A hydraulic hammer's power cell, a square steel block 240 mm across, floats on buffers inside a steel housing. Guides keep it off the walls.

- The wall stands 20.3 from the cell's flat, and the cell needs about 1 mm of play.
- The guides sit in pairs, 48 either side of each flat's middle. A flat is 177 wide.
- The cell has a drilled hole for each, 25 in diameter and 18 deep.
- When the tool is pried sideways, one guide takes up to 22 kN.
- The cell is lowered into the housing from above with the guides on; they mustn't fall off or catch on the way.
- They slide a little at every blow, in dust and grease, and mustn't wear the housing.
- 14 in each hammer, 560 a year.

Acetal slides on bare steel with little wear, and it turns cleanly from bar, which suits 560 a year without a mould.

Each pad is a disc of 75, 19.3 thick, so the wall is 1 mm away. At 48 from the middle its edge reaches 85.5, just inside the flat's 88.7, and the two discs of a pair stay 21 apart. The face that meets the wall is 63 across, so 22 kN presses it with 7 MPa, well within what acetal bears.

A peg on the back, 15 long, stops 3 short of its hole's floor, so the disc seats on the steel. The cell's holes are only drilled, and a drill of this size commonly cuts 0.1 to 0.2 over: a plain peg of 25.1 would then be loose by up to 0.1, and the pad could fall off on the way down. So the peg is 24.8, which enters by hand, with a collar of 25.4 beside the disc. That leaves 0.2 to 0.3 of press in such a hole, and 0.4 in a true one, 1.6% of the diameter, which acetal bears. The collar is only 5 long, so a mallet drives it home. It only has to hold the pad while the cell is lowered; after that the wall keeps the pad in place. The disc's outer edge slopes back, 6 in over 4 of height, and so leads the cell past the housing's mouth.

The part in CadQuery (millimetres):

```python
"""Guide pad."""

import cadquery as cq

HOUSING_IN = 140.3
CELL_HALF = 120
PAD_DISC = 75
PAD_PEG = 25


def turned(outside):
    """A round piece from rows (diameter, z)."""
    low, high = outside[0][1], outside[-1][1]
    half = [(0, low), *[(d / 2, z) for d, z in outside], (0, high)]
    return cq.Workplane("XZ").polyline(half).close().revolve(360, (0, 0), (0, 1))


def pad_rows(gap):
    """The peg only holds a pad while the cell is lowered in; the housing then keeps it, with 1 of play."""
    collar = PAD_PEG + 0.4  # grips in a drilled hole, which is up to 0.2 over size
    return [(PAD_PEG - 2, -15), (PAD_PEG - 0.2, -13), (PAD_PEG - 0.2, -7), (collar, -5), (collar, 0), (PAD_DISC, 0), (PAD_DISC, gap - 5), (PAD_DISC - 12, gap - 1)]


GUIDE_PAD = pad_rows(HOUSING_IN - CELL_HALF)

result = turned(GUIDE_PAD)
```
